This base closes the bottom of a round switch housing and carries the solenoid inside. Heights are from the steel deck it stands on; the deck has a 130 hole under it.

- Housing: 200 outside, bore 160, lower rim at 6. The joint is sealed by an O-ring 155 × 3. On a 180 circle the rim is tapped M8 at 0, 90, 180 and 270°, for bolts from under the deck, and M6 midway between them.
- Solenoid: a flat steel plate, 128 in diameter, seats at 20. Four M6 screws on a 115 circle, at 45°, hold it: two reach 12 below that seat, and two, with a bracket under their heads, reach 10.
- On the axis a screw with a 13 head is put in from below. The way is then shut by an M16 × 1.5 plug, whose head is 22 across and 3 high.

Each throw jerks the solenoid with up to 1.9 kN along the axis. Outdoor cabinet; 600 a year.

Everything here is round and must be concentric, so I turn it from a sawn disc of 6061-T6. The solenoid's holes are tapped on the mill, and the rim is drilled in a jig.

A 6 mm flange, 200 across, lies between deck and housing. A spigot of 159.8 centres it in the 160 bore. The O-ring's groove is cut to 155.2, which leaves 2.4 mm for a 3 mm cord, a squeeze of a fifth. All eight flange holes lie outside that seal. The four M6 heads are countersunk, so the flange sits flat on the deck.

A 130 pad rises to 20 for the solenoid. Its screw holes are threaded 14 deep and stay blind, so they can't leak. A throw puts about 470 N on each screw, but tightening loads the thread far more: the usual 10 N m pulls with some 8 kN, about 60 MPa on 10 mm of aluminium thread. That shears at some 200 MPa, so it holds.

From below, a recess 98 wide and 14 deep leaves a 6 mm floor, tapped for the plug. It hides the plug's head above the deck and saves metal where the solenoid's plate carries the load.

CAD program (CadQuery, mm):

```python
"""Switch base."""

import math
import cadquery as cq

CLEAR = {3: 3.4, 4: 4.5, 6: 6.6, 8: 9, 10: 11, 12: 13.5}  # clearance holes
PITCH = {3: 0.5, 4: 0.7, 5: 0.8, 6: 1, 8: 1.25, 9.525: 25.4 / 16, 10: 1.5, 12: 1.75, 12.7: 25.4 / 13, 16: 1.5, 20: 1.5}
COUNTERSINK = 13.84
POLE_BOLTS, TIE_SCREWS = 180, 115  # circles of four
BASE_FLANGE = 6
PILOT_D = 160
PILOT_L = 8
HOUSING_FLOOR = 20
BASE_PAD_D = 130
BASE_RECESS = (98, 14)
TIE_THREAD = 14


def turned(profile):
    """A body of revolution from (radius, height) corners."""
    return cq.Workplane("XZ").polyline(profile).close().revolve(360, (0, 0, 0), (0, 1, 0))


def tapped_bore(d, mouth, end):
    """Corners of a blind tapped hole, from its mouth to the drill's point."""
    way, core = math.copysign(1, end - mouth), (d - PITCH[d]) / 2
    floor = end + way * 2 * PITCH[d]
    return [(d / 2, mouth), (d / 2, end), (core, end), (core, floor), (0, floor + way * 0.6 * core)]


def recess(r, root, start, end):
    """Corners of a square groove in a round face."""
    return [(r, start), (root, start), (root, end), (r, end)]


PILOT_R = PILOT_D / 2 - 0.1
SEAL_GROOVE = (PILOT_D / 2 - 2.4, 2, 6)  # for an O-ring 155 x 3: its root, and its flanks from the shoulder


def make_switch_base():
    """Carries the actuator, and centres it in the housing; the armature's screw goes in through its plugged middle"""
    (root, near, far), pilot, (hollow, deep) = SEAL_GROOVE, BASE_FLANGE + PILOT_L, BASE_RECESS
    base = turned([(8, deep), (hollow / 2, deep), (hollow / 2, 0), (99.5, 0), (100, 0.5), (100, BASE_FLANGE), (PILOT_R, BASE_FLANGE),
                   *recess(PILOT_R, root, BASE_FLANGE + near, BASE_FLANGE + far), (PILOT_R, pilot - 0.5), (PILOT_R - 0.5, pilot), (BASE_PAD_D / 2, pilot),
                   (BASE_PAD_D / 2, HOUSING_FLOOR), (8, HOUSING_FLOOR)])
    bore = turned([(0, 0), *tapped_bore(6, 0, -TIE_THREAD)]).val()
    tie_bores = (
        cq.Workplane("XY", origin=(0, 0, HOUSING_FLOOR))
        .polarArray(TIE_SCREWS / 2, 45, 360, 4)
        .eachpoint(lambda loc: bore.moved(loc), useLocalCoordinates=True)
    )
    for tie_bore in tie_bores.vals():
        base = base.cut(cq.Workplane(obj=tie_bore))
    return (
        base.faces("<Z").workplane(origin=(0, 0, 0))
        .polarArray(POLE_BOLTS / 2, 0, 360, 4)
        .hole(CLEAR[8])
        .faces("<Z").workplane(origin=(0, 0, 0))
        .polarArray(POLE_BOLTS / 2, 45, 360, 4)
        .cskHole(CLEAR[6], COUNTERSINK, 90)
    )


result = make_switch_base()
```
